The upright plate that carries one right leg of a walking robot and swings with it. Origin: on the hip axis, level with the lift servo's shaft; x outboard, y up.
- Lift servo: 40 x 20 mm case entering from behind, spanning x = -2 to 38. Flange holes on 48 x 10 mm, centred at (18, 0).
- Link pivots, M3: (38.6, 29.7) and (50.1, -8.4). Links run on both faces.
- A second servo stands behind the plate in a metal strap, which shares the two inner flange screws and has an M3 screw of its own, from behind, at (36, 15.5).
- Behind the plate, a hip-bearing block with a 14 mm wide tenon, centred on x = 0, y = -16 to -10; and a stop wedge between the pivots, its inboard edge at x = 45.5. Both must be located against side load.
- A link's screw, at (24, 41.1) in the stance, needs a key from behind.
- Decks at y = 50.7 and -16.5.
- Upper pivot load: 120 N with the servo stalled.
- 900 a year, plus 900 mirrored.

One flat plate can hold both pivots and both servos in a fixed relation, so I rout it from 6 mm PVC. At the upper pivot 120 N on a 3 mm screw through 6 mm gives 6.7 MPa, which PVC takes.

The window is 41 x 20.5 mm, a loose fit for the case, with 1.8 mm corners for the cutter. The outer edge runs parallel to the line through the pivots, 5.5 mm outside it. Top and bottom edges, at 44 and -14.5, pass clear of the decks.

Two seats, 2 mm deep in the back, locate the bearing block and the stop wedge, so their side loads go into seat walls. Each is open at an edge of the plate. The weakest strip is under the window, where 4.25 mm of height remains and the block's seat leaves 4 mm of thickness.

A blind hole takes a threaded insert for the strap's own screw, and a 2.8 mm hole lets the key through.

CAD program (CadQuery, mm):

```python
"""Carrier plate. For a right leg. Its back lies at z = 0."""

import math
import cadquery as cq

SHEET = 6
PIVOT_HOLE = 3.1
SCREW_HOLE = 2.8
LEAD_IN = 0.3  # chamfer at the mouth of pivot and insert holes
INSERT_HOLE = 4
INSERT_DEPTH = 4.6
HOUSING, HOUSING_PLAY, HOUSING_R = 2, 0.05, 1.6  # seats in the carrier plate's back: depth, play a side and corner
SERVO_L = 40
SERVO_W = 20
SHAFT_FROM_END = 10
SERVO_MID = SERVO_L / 2 - SHAFT_FROM_END
FLANGE_L = 54
FLANGE_HOLES = (48, 10)
CRANK = 18.6
LIFT_SHAFT, UPPER_PIVOT, LOWER_PIVOT = (28, 0), (38.6, 29.7), (50.1, -8.4)
LINK_W = 10.5
TAIL = 18.5
STRIP = 27
PLATE_INNER, PLATE_TOP, PLATE_BOTTOM, PLATE_MARGIN, PLATE_R = -10, 44, -14.5, 5.5, 3
WINDOW, WINDOW_R = (41, 20.5), 1.8
STRAP_SCREW_AT = (36, 15.5)
STOP_HEEL, STOP_ROOM, STOP_MOUTH = 2.5, 0.5, 4.5  # stop block between the rear links, clear of link eye and servo flange
TENON = 14
DROP = 38  # the links slope down by this angle in the stance
LIFT_RANGE = (-25, 65)


def polar(start, length, angle):
    return start[0] + length * math.cos(math.radians(angle)), start[1] + length * math.sin(math.radians(angle))


def bearing(start, end):
    return math.degrees(math.atan2(end[1] - start[1], end[0] - start[0]))


def meet(one, one_angle, other, other_angle):
    """Where two lines cross, each through a point at an angle."""
    swing = math.sin(math.radians(other_angle - bearing(one, other))) / math.sin(math.radians(other_angle - one_angle))
    return polar(one, math.dist(one, other) * swing, one_angle)


def link_slope(lift):
    """The links' angle above level when the horn has turned so far from the stance."""
    crank_pin = polar(LIFT_SHAFT, CRANK, CRANK_ANGLE + lift)
    span = math.dist(crank_pin, UPPER_PIVOT)
    return bearing(crank_pin, UPPER_PIVOT) - math.degrees(math.acos((span**2 + TAIL**2 - STRIP**2) / (2 * span * TAIL)))


TAIL_PIN = polar(UPPER_PIVOT, -TAIL, -DROP)
SPAN = math.dist(LIFT_SHAFT, TAIL_PIN)
CRANK_ANGLE = bearing(LIFT_SHAFT, TAIL_PIN) + math.degrees(math.acos((SPAN**2 + CRANK**2 - STRIP**2) / (2 * SPAN * CRANK)))
WINDOW_AT = (LIFT_SHAFT[0] - SERVO_MID, 0)
PLATE_HOLES = [(WINDOW_AT[0] + i * FLANGE_HOLES[0] / 2, j * FLANGE_HOLES[1] / 2) for i in (-1, 1) for j in (1, -1)]
FALL, RISE = (link_slope(lift) for lift in LIFT_RANGE)
FALL_EDGE, RISE_EDGE = polar(UPPER_PIVOT, LINK_W / 2, FALL - 90), polar(LOWER_PIVOT, LINK_W / 2, RISE + 90)
STOP_FOOT = polar(RISE_EDGE, STOP_HEEL, RISE)
BLOCK_W = -SERVO_W / 2 - SHEET
UNDERSIDE = cq.Plane(origin=(0, 0, 0), xDir=(1, 0, 0), normal=(0, 0, -1))  # its y runs down the plate


def outline(corners):
    """A sketch through corners (x, y, radius)."""
    points = [corner[:2] for corner in corners]
    sketch = cq.Sketch().polygon(points + points[:1])
    for x, y, radius in corners:
        if radius:
            sketch = sketch.vertices(cq.selectors.NearestToPointSelector((x, y, 0))).fillet(radius).reset()
    return sketch


def both_sides(half):
    return outline(half + [(-x, y, radius) for x, y, radius in reversed(half)])


def stop_back(play, radius):
    """The two inboard corners of the stop block, or with play those of its seat."""
    foot = (WINDOW_AT[0] + FLANGE_L / 2 + STOP_ROOM - play, STOP_FOOT[1] - play)
    return [(*meet(foot, 90, polar(FALL_EDGE, play, FALL + 90), FALL), radius), (*foot, radius)]


def housings():
    """The seats of stop block and pivot block, each open at an edge of the plate."""
    top, foot = stop_back(HOUSING_PLAY, HOUSING_R)
    lip = meet((0, foot[1] + STOP_MOUTH), 0, top[:2], FALL)
    beyond, below = LOWER_PIVOT[0] + 2 * PLATE_MARGIN, PLATE_BOTTOM - SHEET / 2
    tenon = TENON / 2 + HOUSING_PLAY
    return [outline([top, foot, (beyond, foot[1], 0), (beyond, lip[1], 0), (*lip, 1)]),
            both_sides([(tenon, below, 0), (tenon, BLOCK_W + SHEET + HOUSING_R, HOUSING_R)])]


slant = bearing(LOWER_PIVOT, UPPER_PIVOT)
edge = polar(LOWER_PIVOT, PLATE_MARGIN, slant - 90)
outer = [edge[0] + (w - edge[1]) / math.tan(math.radians(slant)) for w in (PLATE_BOTTOM, PLATE_TOP)]
corners = [(PLATE_INNER, PLATE_BOTTOM, PLATE_R), (outer[0], PLATE_BOTTOM, PLATE_MARGIN), (outer[1], PLATE_TOP, PLATE_R), (PLATE_INNER, PLATE_TOP, PLATE_R)]
plate = cq.Workplane("XY").placeSketch(outline(corners)).extrude(SHEET)

# window for a standard servo
window = cq.Workplane("XY").center(*WINDOW_AT).rect(*WINDOW).extrude(SHEET).edges("|Z").fillet(WINDOW_R)
plate = plate.cut(window)
for seat in housings():
    plate = plate.cut(cq.Workplane("XY").placeSketch(seat).extrude(HOUSING))

plate = (
    plate
    .pushPoints(PLATE_HOLES).circle(SCREW_HOLE / 2).cutThruAll()
    # behind the lever, for the key of the tail screw
    .pushPoints([TAIL_PIN]).circle(SCREW_HOLE / 2).cutThruAll()
    .copyWorkplane(cq.Workplane(UNDERSIDE))
    .pushPoints([(x, -y) for x, y in (UPPER_PIVOT, LOWER_PIVOT)])
    .cskHole(PIVOT_HOLE, PIVOT_HOLE + 2 * LEAD_IN, 90)
    # for the servo strap's insert
    .pushPoints([(STRAP_SCREW_AT[0], -STRAP_SCREW_AT[1])])
    .cskHole(INSERT_HOLE, INSERT_HOLE + 2 * LEAD_IN, 90, INSERT_DEPTH)
)

result = plate
```
